Grips a robot's cables where they pass a wall, so that pull and twist don't reach the connectors.
- Sits in a plain Ø76 bore, straight for at least 12 mm, and must stay there by itself. Of the two bores in each robot, one is turned in a plastic liner and one is left as cast in an iron wall.
- Holds thirteen lines side by side in a ring, in this order: Ø7, 14, 7, 14, 7, 10, 7, 10, 8, 14, 7, 10, 7.
- The lines already have their plugs on when it is fitted.
- Beyond it the harness twists by up to 150 degrees a metre, millions of times.
- Grease may reach it.
- 800 a year.

The section is the same all the way through, so it can be laser cut from 9 mm rubber sheet, and 800 a year need no mould. NBR stands the grease.

The disc is Ø79 in a Ø76 bore and holds by its own squeeze. The bore in the iron wall is left as cast and can come out 1 mm larger or smaller. At Ø77 a disc of Ø77 would have no squeeze at all; this one keeps 2 mm. The thirteen lines add up to 122 mm. On a circle of 27 mm radius, 170 mm round, that leaves 3.7 mm between neighbours, and nearly 6 mm of rubber outside the thickest. Each hole is 2.5 % smaller than its line, so it grips without a clamp.

The plugs won't go through such holes, so a 1 mm slit runs from each one to the rim. The lines are pressed in from the side, and the bore then keeps the slits from opening. They also give the rim room to shrink: a cast bore of Ø75 takes 12.6 mm off its length, and the thirteen slits have 13 mm to give.

The model, in CadQuery:

```python
"""Harness grommet."""

import math
import cadquery as cq

STRETCH = 0.975  # the bore of rubber that grips, to what it grips

GROMMET_BORE = 76
GROMMET_SQUEEZE = 3  # on the diameter; a bore left as cast can take 1 of it
GROMMET_HEIGHT = 9
HARNESS = {  # the diameters of the robot cables, which bear 180 degrees of twist a metre, and of the air hose
    "J1 signal": 7, "J1 power": 14, "J2 signal": 7, "J2 power": 14, "J6 signal": 7, "J6 power": 10, "J5 signal": 7,
    "J5 power": 10, "air": 8, "J3 power": 14, "J3 signal": 7, "J4 power": 10, "J4 signal": 7,
}


def ringed(names, radius, start):
    """Those cables side by side on a circle, with like gaps."""
    gap = (math.tau * radius - sum(HARNESS[name] for name in names)) / len(names)
    arcs = [0]
    for a, b in zip(names, names[1:]):
        arcs.append(arcs[-1] + (HARNESS[a] + HARNESS[b]) / 2 + gap)
    return {
        name: cq.Location((0, 0, 0), (0, 0, 1), start + math.degrees(arc / radius)) * cq.Location((radius, 0, 0))
        for name, arc in zip(names, arcs)
    }


IN_GROMMET = ringed(list(HARNESS), 27, 45)


def make_grommet():
    """It grips each cable, and so takes its pull and twist off the connectors. Slits let it onto a harness that has its plugs on."""
    grommet = cq.Workplane("XY").circle((GROMMET_BORE + GROMMET_SQUEEZE) / 2).extrude(GROMMET_HEIGHT)
    slit = cq.Workplane("XY").box(GROMMET_BORE / 2, 1, GROMMET_HEIGHT, centered=(False, True, False))
    for name, at in IN_GROMMET.items():
        hole = cq.Workplane("XY").circle(STRETCH * HARNESS[name] / 2).extrude(GROMMET_HEIGHT).union(slit)
        grommet = grommet.cut(cq.Workplane(obj=hole.val().moved(at)))
    return grommet


result = make_grommet()
```
